In a battery robot most of the power electronics stand on one deck, which is wired on the bench, slid in from behind, and also closes the battery below.

x is from the centre line, y runs to the rear of the frame's datum, z is from the deck's underside.
- Ledges carry it outside x = ±246, from y = −269 to 442, with M6 threads at x = ±255, y = −180, 30 and 280.
- Posts stand at x = ±269.5. The rear cover's seal starts at y = 444. In front the main switch's contacts reach back to y = −357.5.
- A foam seal, 8 mm wide, is stuck beneath it, so the underside must be flat along it. Its middle runs at x = ±241 and at y = −339.5 and 394.5.
- The battery's plastic lids lie 10.5 mm below the underside, and the covers over its terminals, at y = −329.5 to −267 and 317 to 379.5, only 9 mm. The ends of screws and cable posts reach up to 5 mm down towards them.
- A 25 mm cable grommet sits at (−45, 416).
- A 12 V battery, 65 mm wide, slides on from behind at x = −95.
- Two cable clips with M5 screws hang on its front edge at x = 35 and −97.5, z = 18.
- The equipment layout supplied gives 67 M5 threads and 20 upright M5 studs.
- Load: 30 kg, with jolts of 3 g.
- 200 a year.

The deck spans about 500 mm between its ledges. A plain 3 mm aluminium plate would sag nearly 4 mm there under 30 kg: 5 × 294 × 500³ / (384 × 70,000 × 1,782). So all four edges are bent up into 30 mm lips. The front one bridges the whole span, 81 mm ahead of the ledges, which carry it through the deck's sides, and also takes the cable clips. In a jolt of 3 g the plain plate would sag 3 × 3.84 = 11.5 mm, and the post ends would strike the battery's lids, 10.5 − 5 = 5.5 mm below them. How far the middle still sags is to be tested, at 3 g, and must stay under 5.5 mm. Over the terminal covers, where two cable posts stand near the front lip, the sag is to be tested too, and must stay under 9 − 5 = 4 mm. Steel would be as easy to bend, but this piece weighs about 3.9 kg in 5052 and 11.5 kg in steel.

It is 536 mm wide, which leaves 1.5 mm to the posts on each side for sliding, and runs from y = −350 to 442. The lips are relieved at the corners so that they bend freely.

Holes of 8 mm over the M6 ledge threads take up the frame's scatter. Nuts and studs are pressed in, as nobody reaches the underside later. The rear lip is cut away over 76 mm, so the battery slides in level.

CAD program (CadQuery, mm):

```python
"""Equipment deck."""

import math
import cadquery as cq

HALF = 300
REAR = 450
SKIN_T, SHEET_T, PLATE_T = 1.5, 2, 3  # covers, structure and brackets; each is bent at a radius of one thickness
SEAL_GAP = 4
CABLE_D = 24
OUTLET_AT = (205, 560)
HATCH_WINDOW = (76, 128)
DUCT_Y = 433
DUCT = (249, 88, 160)
TUBE = 40
POST = 25
BASE_Z = 170
TIER_H = 123
TRAY_T = 3
TRAY_FRONT = -350
TRAY_LIP = 30
TRAY_PLAY = 1.5
LEDGE_SCREW_X = 255
LEDGE_SCREW_Y = (-180, 30, 280)
LEDGE_HOLE = 8
CLINCH = {4: (7.9, 2, 5.4), 5: (8.7, 2, 6.4), 6: (11, 4, 8.7)}
GROMMET = (25, 19, 31)
DECK_WAY = (-45, 416)
EAR = 16
EAR_T = 3
CONVERTER_AT = (117, 172)
CONVERTER = (376, 226, 85)
COLUMN_X = (-200, -85)
SWITCH_SCREWS = 64
FUSE_Y = (-170, 110)
FUSE_SPAN = 70
CONTACTOR_SPAN = 32
JUMPER = 43
GUARD_AT = (-143, 11)
GUARD = (196, 500, 168)
FOOT = 20
FOOT_SCREW = 12
SHELF_Y = 198
SHELF = (236, 276, 100)
AUX_AT = (-95, 371)
AUX_BATTERY = (151, 65, 94)
AUX_STRAP_L = 56
AUX_PAD = (12, 3, 2)
NOSE_Y = -185
NOSE_POSTS = (50, 70)
STAY_Y = 404
STAY_STUDS = (14, 40)
OUTLET_CLIP = CABLE_D - 1
MAIN_CLIP = 25
FOOT_STUD = (5, 15)
POWER_D = 10
NOSE_LANE = -297
MID_LANE = -15
GATE_Y = 155
INLET_LANE = (163, 10)
RISER_X = 55
LIP_CLIP_Z = 479
CLIPS_AT = {"guard": (-103, 57, 245), "middle": (-65, 115, 275), "nose": (10, 100), "gate": -54, "inlet": (-37, -85)}  # along each lane
SIDES = (-1, 1)


def grid(across, along):
    """The four corners of a rectangle about the origin."""
    return [(i * across / 2, j * along / 2) for j in SIDES for i in SIDES]


FRAME_X = HALF - SKIN_T - SEAL_GAP
FRAME_REAR = REAR - SHEET_T - SEAL_GAP
POST_Z = BASE_Z + TUBE
FLOOR = POST_Z + SHEET_T
TRAY_Z = FLOOR + TIER_H
TIER = TRAY_Z + TRAY_T
DECK_Z = TIER + TIER_H
POST_X = FRAME_X - POST
TRAY_REAR = FRAME_REAR - SHEET_T
TRAY_X = POST_X - TRAY_PLAY
LEDGE_SCREWS = [(s * LEDGE_SCREW_X, y) for s in SIDES for y in LEDGE_SCREW_Y]
CONTACTOR_Y = [FUSE_Y[0] + FUSE_SPAN / 2 + JUMPER + CONTACTOR_SPAN / 2 + k * (JUMPER + CONTACTOR_SPAN) for k in (0, 1)] + [FUSE_Y[1] + FUSE_SPAN / 2 + JUMPER + CONTACTOR_SPAN / 2]
AUX_STRAP = [side + 2 * (AUX_PAD[2] + SKIN_T) for side in AUX_BATTERY[:2]]
UNITS = {  # size, place on the deck and turn
    "DC converter": (CONVERTER, CONVERTER_AT, 90),
    "AC charger": ((200, 150, 65), (59, -185), 90),
    "Drive supply": ((116, 90, 50), (197, -245), 90),
    "Control supply": ((80, 90, 40), (197, -105), 90),
    "Vehicle supply": ((80, 48, 30), (GUARD_AT[0], NOSE_LANE), 0),
    "Brake release unit": ((30, 20, 20), (119, -51), 0),
    "Voltage transducer": ((60, 26, 30), (GUARD_AT[0], 145), 90),
    "Pre-charge unit": ((60, 30, 40), (GUARD_AT[0], -165), 90),
    "Auxiliary fuse block": ((108, 28, 45), (GUARD_AT[0], -20), 90),
    "Control fuse": ((40, 20, 20), (50, -51), 0),
    "Insulation monitor": ((72, 60, 35), (-211, 318), 90),
    "Earth bar": ((120, 14, 10), (-165, 355), 90),
}
SWITCHGEAR = [(x, y) for x in COLUMN_X for y in (*FUSE_Y, *CONTACTOR_Y)]
STAY_AT = (-OUTLET_AT[0] - OUTLET_CLIP / 2 - EAR_T, STAY_Y)


def ear_holes(size):
    """The screws of a cased unit: in its two feet, four on a wide case and two on a narrow one."""
    return grid(size[0] + EAR, size[1] - FOOT) if size[1] > 3 * EAR else [(s * (size[0] + EAR) / 2, 0) for s in SIDES]


def clip_screw(bore):
    """From the middle of a P-clip's loop to its screw."""
    return bore / 2 + 2.5 * EAR_T


def screws_of(at, holes, turn=0):
    """The holes of a part that stands at this point of the deck, turned by this angle."""
    c, s = math.cos(math.radians(turn)), math.sin(math.radians(turn))
    return [(at[0] + x * c - y * s, at[1] + x * s + y * c) for x, y in holes]


GUARD_HOLES = grid(GUARD[0] + 2 * FOOT_SCREW, GUARD[1] - 3 * FOOT)
SHELF_HOLES = grid(SHELF[0] + 2 * FOOT_SCREW, SHELF[1] - 3 * FOOT)
DUCT_HOLES = [(x, y - DUCT[1] / 2) for x, y in grid(DUCT[0] + 2 * FOOT_SCREW, DUCT[1] / 2)]
NOSE_HOLES = [(-clip_screw(MAIN_CLIP), y) for y in NOSE_POSTS]
STAY_HOLES = [(-STAY_STUDS[0], s * STAY_STUDS[1] / 2) for s in SIDES]
DECK_SCREWS = [screw for size, at, turn in UNITS.values() for screw in screws_of(at, ear_holes(size), turn)]
DECK_SCREWS += [screw for at in SWITCHGEAR for screw in screws_of(at, [(s * SWITCH_SCREWS / 2, 0) for s in SIDES])]
FOOT_NUTS = screws_of(STAY_AT, STAY_HOLES) + screws_of((CONVERTER_AT[0], SHELF_Y), SHELF_HOLES) + screws_of((CONVERTER_AT[0], DUCT_Y), DUCT_HOLES)
FOOT_NUTS += screws_of(GUARD_AT, GUARD_HOLES)
for k in (1, 2, 3):
    aux_holes = [(AUX_STRAP[k % 2] / 2 + FOOT_SCREW, s * (AUX_STRAP_L / 2 - FOOT_SCREW)) for s in SIDES]
    FOOT_NUTS += screws_of(AUX_AT, aux_holes, 90 + 90 * k)
LOW_CLIPS = [
    *[(GUARD_AT[0], y, 180) for y in CLIPS_AT["guard"]], *[(MID_LANE, y, 180) for y in CLIPS_AT["middle"]], *[(x, NOSE_LANE, -90) for x in CLIPS_AT["nose"]], (CLIPS_AT["gate"], GATE_Y, 90)]
HIGH_CLIPS = [(CLIPS_AT["inlet"][0], INLET_LANE[1], 90), *[(INLET_LANE[0], y, 180) for y in CLIPS_AT["inlet"][1:]]]
LOOM_POSTS = [post for x, y, turn in LOW_CLIPS + HIGH_CLIPS for post in screws_of((x, y), [(clip_screw(MAIN_CLIP), 0)], turn)]
LOOM_POSTS += screws_of((INLET_LANE[0], NOSE_Y), NOSE_HOLES)
LIP_CLIP_HOLES = [(x - clip_screw(bore), LIP_CLIP_Z - DECK_Z) for x, bore in ((RISER_X, MAIN_CLIP), (COLUMN_X[1], POWER_D))]  # on the deck's front lip


def channel(plane, width, height, t):
    """A U of these outer sizes, standing on its back."""
    x, r = width / 2, 2 * t
    return (
        plane.moveTo(-x, height)
        .lineTo(-x, r)
        .tangentArcPoint((-x + r, 0), relative=False)
        .lineTo(x - r, 0)
        .tangentArcPoint((x, r), relative=False)
        .lineTo(x, height)
        .lineTo(x - t, height)
        .lineTo(x - t, r)
        .tangentArcPoint((x - r, t), relative=False)
        .lineTo(-x + r, t)
        .tangentArcPoint((-x + t, r), relative=False)
        .lineTo(-x + t, height)
        .close()
    )


def plain_tray():
    """The deck's bent pan before its holes are cut, with its underside on z = 0. It slides in from behind, on its ledges."""
    t, length, middle = TRAY_T, TRAY_REAR - TRAY_FRONT, (TRAY_REAR + TRAY_FRONT) / 2
    sides = channel(cq.Workplane("XZ", origin=(0, middle, 0)), 2 * TRAY_X, TRAY_LIP, t).extrude(length / 2, both=True)
    # reliefs beside the end flanges
    reliefs = cq.Workplane("XY").pushPoints([(0, TRAY_FRONT), (0, TRAY_REAR)]).box(2 * (TRAY_X - 3 * t), 6 * t, 4 * t)
    ends = channel(cq.Workplane("YZ", origin=(0, middle, 0)), length, TRAY_LIP, t).extrude(TRAY_X - 4 * t, both=True)
    return sides.cut(reliefs).union(ends)


def make_equipment_deck():
    # the 12 V battery slides through the rear lip
    gap = cq.Workplane("XY", origin=(AUX_AT[0], TRAY_REAR, 0)).box(HATCH_WINDOW[0], 6 * TRAY_T, TRAY_LIP, centered=(True, True, False))
    top = cq.Workplane("XY", origin=(0, 0, TRAY_LIP))
    front = cq.Workplane("XZ", origin=(0, TRAY_FRONT, 0))
    return (
        plain_tray()
        .cut(gap)
        .copyWorkplane(top)
        .pushPoints([DECK_WAY])
        .hole(GROMMET[0])
        .copyWorkplane(top)
        .pushPoints(LEDGE_SCREWS)
        .hole(LEDGE_HOLE)
        .copyWorkplane(top)
        .pushPoints(DECK_SCREWS + LOOM_POSTS)
        .hole(CLINCH[5][2])
        .copyWorkplane(top)
        .pushPoints(FOOT_NUTS)
        .hole(FOOT_STUD[0])
        .copyWorkplane(front)
        .pushPoints(LIP_CLIP_HOLES)
        .hole(CLINCH[5][2], 1.5 * TRAY_T)
    )


result = make_equipment_deck()
```
